Rollers press a crawler's rubber track to the ground. Each turns on a fixed 20 mm axle, 55 mm above the tread. Sizes across the track are from its middle.

- The track is 150 wide and 17 thick under the roller. Two rows of guide lugs, from 21 to 33 on each side, stand 14 high on its inner face and must be guided.
- Two sealed ball bearings, 20 x 42 x 12, have their outer faces at 51.
- Fixed dirt shields fill the space beyond them: a neck of 27 diameter as far as 53.5, which leaves room for a circlip, 41 diameter as far as 57.5, then 59 diameter to 60.
- One roller may carry 441 N, and 377 N sideways through the lugs, when it crosses a weld bead.
- Mud, water, -10 to 45 °C.
- 160 a year.

The axle's height less the track's thickness gives a radius of 38 mm. The lugs then shape the roller: two rims, each 25 mm wide, run outside them from 35 to 60 mm, with a waist 36 mm in diameter between. The lugs have 2 mm to the rims and 6 mm to the waist, and the rims' inner faces take the side load.

Acetal doesn't rust, is light, and turns cleanly from bar. A mould for 160 a year would be hard to pay back.

Acetal grows more than the steel bearings, by about 0.1 mm on 42 at 45 °C. The seats are therefore bored 0.16 mm tight, so the rings still grip when hot. A circlip groove outside each bearing holds it in.

The rims stand 3 mm beyond the hub's face, round a recess 60 mm wide. With the shields this leaves a labyrinth for grease, 0.42 mm wide round their 41 mm step and 0.5 mm beyond it. A 25 mm bore clears the axle.

CAD program (OpenSCAD, mm):

```openscad
// Road wheel.

$fn = 96;

EDGE = 0.5;
TIGHT_PLASTIC = 0.16;
WHEEL_R = 38;
WHEEL_HALF = 60;
WAIST_R = 18;
WAIST_HALF = 35;
WHEEL_BORE = 25;
RIM_BORE = 60;
RIM_PROUD = 3;
B6004 = [20, 42, 12, 27];
CLIP_LAND = 6;
BORE_SLOT = 1.85;
BORE_GROOVE = 2.5;
SHOULDER = 2.5;

// The bore of a wheel with a bearing and a circlip groove in each end.
// Points of the upper end, from its face down to the through bore.
function bearing_seat(bearing, half, through, tight) =
    let (
        seat_r = (bearing[1] - tight) / 2,
        groove_r = (bearing[1] + BORE_GROOVE) / 2,
        relief_r = bearing[1] / 2 - SHOULDER,
        seat = half - CLIP_LAND,
        middle = seat - bearing[2]
    )
    concat(
        [
            [seat_r + EDGE, half],
            [seat_r, half - EDGE],
            [seat_r, seat + BORE_SLOT],
            [groove_r, seat + BORE_SLOT],
            [groove_r, seat],
            [seat_r, seat],
            [seat_r, middle]
        ],
        through / 2 < relief_r
            ? [ // a recess that frees the inner ring
                [relief_r, middle],
                [relief_r, middle - 1],
                [through / 2, middle - 1]
            ]
            : [[through / 2, middle]]
    );

outside = [
    [WAIST_R, WAIST_HALF],
    [WHEEL_R, WAIST_HALF],
    [WHEEL_R, WHEEL_HALF - EDGE],
    [WHEEL_R - EDGE, WHEEL_HALF]
];
face = WHEEL_HALF - RIM_PROUD;
inside = concat(
    [
        [RIM_BORE / 2 + EDGE, WHEEL_HALF],
        [RIM_BORE / 2, WHEEL_HALF - EDGE],
        [RIM_BORE / 2, face]
    ],
    bearing_seat(B6004, face, WHEEL_BORE, TIGHT_PLASTIC)
);

// Half the section of a wheel with two equal ends, from the points of its upper end.
module half_section(upper) {
    lower = [for (i = [len(upper) - 1 : -1 : 0]) [upper[i][0], -upper[i][1]]];
    polygon(concat(upper, lower));
}

rotate_extrude()
    half_section(concat(outside, inside));
```
